Background: a printer carriage is pulled by an open belt. One end is fixed in a clamp. This part holds the other end and moves to set the tension.

Datum: the carriage's centreline and the floor of a guide groove in its plate.

- The groove is 12.3 mm wide and 1 mm deep, centred 8.5 mm off the centreline; the part slides 3 mm each way in it.
- Belt: GT2, 6 mm wide, 2 mm pitch, at most 0.8 mm thick behind its 0.75 mm teeth. It runs 11 mm off the centreline with its teeth toward it, and its edges are 2.75 and 8.75 mm above the groove floor.
- An M3 tension screw runs parallel to the belt into the clamp above, 10.5 mm off the centreline and 13 mm above the floor.
- An M3 locking screw comes through the plate, 6 mm off the centreline.
- A bearing begins 16.5 mm off the centreline, and the cable ties round it 15.3 mm.
- Belt load: 20 N set, 45 N peak. Sixty a year.

The belt must not creep at 45 N, so it is held by its teeth. The part is an aluminium block, 12 × 20 × 14 mm, sawn from bar, drilled and slit. The 12 mm width runs in the 12.3 mm groove, which stops it turning.

A slot 0.8 mm wide and 9 mm deep takes the belt edgeways, with a flared mouth to find it. Seven 1.2 mm holes, drilled at 2 mm pitch along the slot's wall, make pockets for the teeth. Each tooth then carries about 6 N. Drilled pockets need only a jig, where a toothed profile would need a special cutter.

The tension screw passes through a plain 3.2 mm hole behind the slot, so its head draws the block toward the clamp. The locking screw has its own M3 thread, 9 mm deep, from the face on the plate. It is 4 mm from the block's end and clear of the pockets.

The part in build123d (millimetres):

```python
"""Belt slider. It holds the end that rises from the idler. The tension screw draws it up to the clamp until the belt has 20 N, and the locking screw locks it.
x counts from the carriage's centreline, y from the groove's floor, and z up along the belt from the block's lower end."""

from build123d import *

ROD_Y = -27
IDLER_D = 22
BELT_PITCH = 2
BELT_T = 0.8
STRAND_X = IDLER_D / 2  # the strand that pulls the carriage hangs plumb
BUSHING_SEAT = 6.65
GUIDE_D = 1
CLAMP_X, CLAMP_W, CLAMP_D, CLAMP_H, CLAMP_SLOT = 2.5, 12, 20, 14, 9
CLAMP_SCREW_X, CLAMP_SCREW_Z, TOOTH_D, SLOT_MOUTH = 6, 10, 1.2, 2.8
JACK_X = 10.5
JACK_Y = 13
TRIP_X = 6
SWITCH_BLOCK_T = 15
SWITCH_T = 6.4
TRIP_Y = -SWITCH_BLOCK_T - SWITCH_T / 2
BELOW = (Align.CENTER, Align.CENTER, Align.MAX)
UP = (0, 0, 1)
DOWN = (0, 0, -1)
OUT = (0, 1, 0)
DRILL_POINT = 0.3  # a 118 degree point, in diameters


def hole(at, along, d, depth, **more):
    """A drilled hole; more: countersink, ream, tap with tap_depth, flat for a flat floor."""
    return {"at": list(at), "along": list(along), "d": d, "depth": depth, **more}


def drill(holes):
    """Cuts holes into the part that is being built."""
    for h in holes:
        with Locations(Plane(origin=h["at"], z_dir=-Vector(*h["along"]))):
            Cylinder(h.get("ream", h["d"]) / 2, h["depth"], align=BELOW, mode=Mode.SUBTRACT)
            if not h.get("flat"):
                with Locations((0, 0, -h["depth"])):
                    Cone(0, h["d"] / 2, DRILL_POINT * h["d"], align=BELOW, mode=Mode.SUBTRACT)
            if "tap" in h:
                Cylinder(h["tap"] / 2, h["tap_depth"], align=BELOW, mode=Mode.SUBTRACT)
            if "countersink" in h:
                Cone(0, h["countersink"] / 2, h["countersink"] / 2, align=BELOW, mode=Mode.SUBTRACT)


CLAMP_TEETH = [hole((STRAND_X - 0.2, 0, (k + 0.5) * BELT_PITCH), OUT, TOOTH_D, CLAMP_SLOT) for k in range(CLAMP_H // BELT_PITCH)]
CLAMP_TRIP_Y = TRIP_Y - ROD_Y + BUSHING_SEAT + GUIDE_D
CLAMP_HOLES = [
    hole((CLAMP_SCREW_X, 0, CLAMP_SCREW_Z), OUT, 2.5, 11, tap=3, tap_depth=9),
    *[hole((x, y, CLAMP_H), DOWN, 2.5, CLAMP_H + 2.5, tap=3, tap_depth=CLAMP_H + 1.5) for x, y in ((TRIP_X, CLAMP_TRIP_Y), (JACK_X, JACK_Y))],
]
SLIDER_HOLES = [{**CLAMP_HOLES[0], "at": [CLAMP_SCREW_X, 0, CLAMP_H - CLAMP_SCREW_Z]}, hole((JACK_X, JACK_Y, 0), UP, 3.2, CLAMP_H + 1)]
holes = SLIDER_HOLES

with BuildPart() as part:
    with Locations((CLAMP_X, 0, 0)):
        Box(CLAMP_W, CLAMP_D, CLAMP_H, align=Align.MIN)
    with BuildSketch(), Locations((STRAND_X + BELT_T / 2, 0)):
        Rectangle(BELT_T, 2 * CLAMP_SLOT)
        RegularPolygon(SLOT_MOUTH / 2, 4)
    extrude(amount=CLAMP_H, mode=Mode.SUBTRACT)
    drill(CLAMP_TEETH + holes)

result = part.part
```
